This housing is a robot's left suspension arm: it swings 30°, holds the motor and encloses the gears. Datum: pivot axis; x to the wheel, y up, z outboard, mm. 50,000 a year.
- Motor: 24.4 across, 31 long, face at z 0, boss 6.4, two M3 threads 17 apart in y.
- Inboard pivot: 28.4 bore in a wall, z -24.7 to -22.4.
- Gears 29.6 across: at x 18 from z 2.3, at x 36 from z 6.8, both on 2 mm pins; at x 54, z 11.3 to 15.3.
- Axle at x 54, on two 5 x 11 x 5 bearings, 1 apart, the inner starting at z -4.7.
- Wheel: 68 across, z -19.7 to -1.7, hollow from outboard.
- Cover: meets at z 16.4; joined at (45, -17.6), (67, 13), (-13, -3.5).
- Tyre load 57 N at z -10.7; wheel torque 0.44 N·m.
- Keep out hair and dust.

One moulding holds every shaft, so the gear centres hardly depend on how parts are screwed together. ABS shrinks little and evenly, which those centres need.

The case is a tub with 1.8 walls, 0.7 to 0.9 clear of the gear tips. A sleeve round the motor continues inboard and ends in a 28 mm journal: the motor then lies on the pivot axis and adds little to the swinging weight.

The wheel overhangs, so I push the inner bearing into the hollow wheel. Its middle is 8.5 from the load, and it takes 57 x 14.5 / 6 = 138 N. The bearings go in from opposite sides against a 1 mm shoulder. Each seat grips over 2.8 and is drafted above, so that the core releases.

The gear pins stand in bosses with 1.98 holes. A small web braces the first boss against the sleeve. Three screw lugs outside the gear room take the cover.

The part in CadQuery (millimetres):

```python
"""Left arm case."""

from math import acos, atan2, cos, degrees, hypot, radians, sin, tan
import cadquery as cq

THIN = 1.8
LEAST_DRAFT, LAND = 0.6, 2.8  # a land is the part of a bore without draft
SMALL_BOSS_D = 5.0
SMALL_PILOT_D = 1.7
MODULE = 0.6
PINION_TEETH = 12
WHEEL_TEETH = 48
STAGE = MODULE * (PINION_TEETH + WHEEL_TEETH) / 2
LAYER_Z = (2.3, 6.8)
GEAR_PIN_D = 2
CASE_R = 17.5
ARM_PIN_ZS = (-0.1, 1.1)
MOTOR_D, MOTOR_BOSS_D = 24.4, 6.4
MOTOR_SCREW_D, MOTOR_SCREW_PITCH = 3, 17
ARM_L = 3 * STAGE
ARM_X, ARM_DEPTH = 121.2, 16.4
ARM_SCREWS = [(-45, -17.6), (-67, 13), (13, -3.5)]
SLEEVE_D = 28
WELL_X0 = 99


def polar(r, angle, centre=(0, 0)):
    return centre[0] + r * cos(radians(angle)), centre[1] + r * sin(radians(angle))


def turned(*profile, at=(0, 0), start=0, arc=360):
    """Revolves a profile of (r, z) about the vertical through a place."""
    body = cq.Workplane("XZ").polyline(profile).close().revolve(arc, (0, 0), (0, 1))
    return body.rotate((0, 0, 0), (0, 0, 1), start).translate((*at, 0))


def drafted(circles, z0, z1, taper=LEAST_DRAFT):
    """A taut band round circles (x, y, r), given anticlockwise, filled from z0 to z1; it narrows toward z1."""
    inset = abs(z1 - z0) * tan(radians(taper))
    pairs = list(zip(circles, circles[1:] + circles[:1]))
    ways = [degrees(atan2(b[1] - a[1], b[0] - a[0]) - acos((a[2] - b[2]) / hypot(b[0] - a[0], b[1] - a[1]))) for a, b in pairs]

    # a core with its corners where the band leaves the circles
    wires = []
    for z, step in ((z0, 0), (z1, inset)):
        corners = [(*polar(c[2] - step, way, c), z) for k, c in enumerate(circles) for way in (ways[k - 1], ways[k])]
        wires.append(cq.Wire.makePolygon(corners, close=True))
    body = cq.Workplane(obj=cq.Solid.makeLoft(wires, True))

    # the round corners
    for k, (x, y, r) in enumerate(circles):
        sweep_angle = (ways[k] - ways[k - 1]) % 360
        body = body.union(turned((0, z0), (r, z0), (r - inset, z1), (0, z1), at=(x, y), start=ways[k - 1], arc=sweep_angle))
    return body


def rod(d, z0, z1, at=(0, 0)):
    return cq.Workplane("XY", origin=(*at, z0)).circle(d / 2).extrude(z1 - z0)


def peg(d, z0, z1, at=(0, 0), taper=LEAST_DRAFT):
    """A drafted boss or cored hole, d across at its tip z1."""
    root = d / 2 + abs(z1 - z0) * tan(radians(taper))
    return turned((0, z0), (root, z0), (d / 2, z1), (0, z1), at=at)


def pilot(mouth, floor, d, at):
    """The cored hole of a thread-forming screw, with its lead-in; below the first threads it is drafted."""
    way, depth = (1 if floor > mouth else -1), abs(floor - mouth)
    floor_r = d / 2 - max(depth - LAND, 0) * tan(radians(LEAST_DRAFT))
    return turned((0, mouth), (d / 2 + 0.3, mouth), (d / 2, mouth + 0.4 * way), (d / 2, mouth + LAND * way), (floor_r, floor), (0, floor), at=at)


def seat(mouth, floor, d, grip, at):
    """A bore with a lead-in, d across for the grip at its floor, and drafted above it."""
    way, depth = (1 if floor > mouth else -1), abs(floor - mouth)
    wide_r = d / 2 + (depth - 0.4 - grip) * tan(radians(LEAST_DRAFT))
    return turned((0, mouth), (wide_r + 0.3, mouth), (wide_r, mouth + 0.4 * way), (d / 2, floor - grip * way), (d / 2, floor), (0, floor), at=at)


ARM_CIRCLES = [(0, 0, SLEEVE_D / 2 + 1.5), (-STAGE, 0, CASE_R), (-ARM_L, 0, CASE_R)]
ARM_BAND = [ARM_CIRCLES[k] for k in (0, 1, 2, 1)]
ARM_PINS = [(-STAGE, 0), (-2 * STAGE, 0)]
AXLE_BEARING, AXLE_BEARING_ZS = (5, 11, 5), (-4.7, 1.3)


def make_right_arm_case():
    # a tub for the gears, with its screw bosses
    case = drafted(ARM_BAND, ARM_DEPTH, 0)
    room = drafted([(x, y, r - THIN) for x, y, r in ARM_BAND], ARM_DEPTH, THIN)
    for place in ARM_SCREWS:
        case = case.union(peg(SMALL_BOSS_D + 0.4, 0, ARM_DEPTH, place, -LEAST_DRAFT))
        room = room.cut(peg(SMALL_BOSS_D, THIN, ARM_DEPTH, place))
    case = case.cut(room)
    for place in ARM_SCREWS:
        case = case.cut(pilot(ARM_DEPTH, 1.6, SMALL_PILOT_D, place))

    # gear pins: place, height of the gear's seat, foot of the pin
    for place, z, foot in zip(ARM_PINS, LAYER_Z, ARM_PIN_ZS):
        case = case.union(peg(4.8, 1, z - 0.2, place))
        if foot < 0.9:
            case = case.union(peg(4.4, 1, foot - 0.9, place))
        case = case.cut(rod(GEAR_PIN_D - 0.02, foot, z, place))

    # the motor on its back
    case = case.cut(rod(MOTOR_BOSS_D + 0.2, 0, THIN))
    for s in (1, -1):
        case = case.cut(rod(MOTOR_SCREW_D + 0.3, 0, THIN, (0, s * MOTOR_SCREW_PITCH / 2)))

    # sleeve round the motor: the inboard pivot
    end = WELL_X0 - ARM_X
    case = case.union(
        turned(
            (MOTOR_D / 2 + 0.1, 0),
            (SLEEVE_D / 2 + 1.2, 0),
            (SLEEVE_D / 2 + 0.95, end + 0.3),
            (SLEEVE_D / 2, end + 0.3),
            (SLEEVE_D / 2 - 0.04, end - 3),
            (MOTOR_D / 2 + 0.35, end - 3),
        )
    )
    x0, x1, z0 = 1.4 - STAGE, -SLEEVE_D / 2, ARM_PIN_ZS[0] - 0.9
    case = case.union(cq.Workplane("XY").box(x1 - x0, 2.8, -z0, centered=(False, True, False)).translate((x0, 0, z0)))

    # seats of the axle's bearings
    axle = (-ARM_L, 0)
    low, high = AXLE_BEARING_ZS
    return (
        case.union(peg(14.6, 1, low, axle))
        .union(peg(14.6, 1, high + AXLE_BEARING[2], axle))
        .cut(seat(low, low + AXLE_BEARING[2], AXLE_BEARING[1] - 0.04, LAND, axle))
        .cut(seat(high + AXLE_BEARING[2], high, AXLE_BEARING[1] - 0.04, LAND, axle))
        .cut(peg(9.4, high, low, axle, 2))
    )


right = make_right_arm_case()

result = right.mirror("YZ")
```
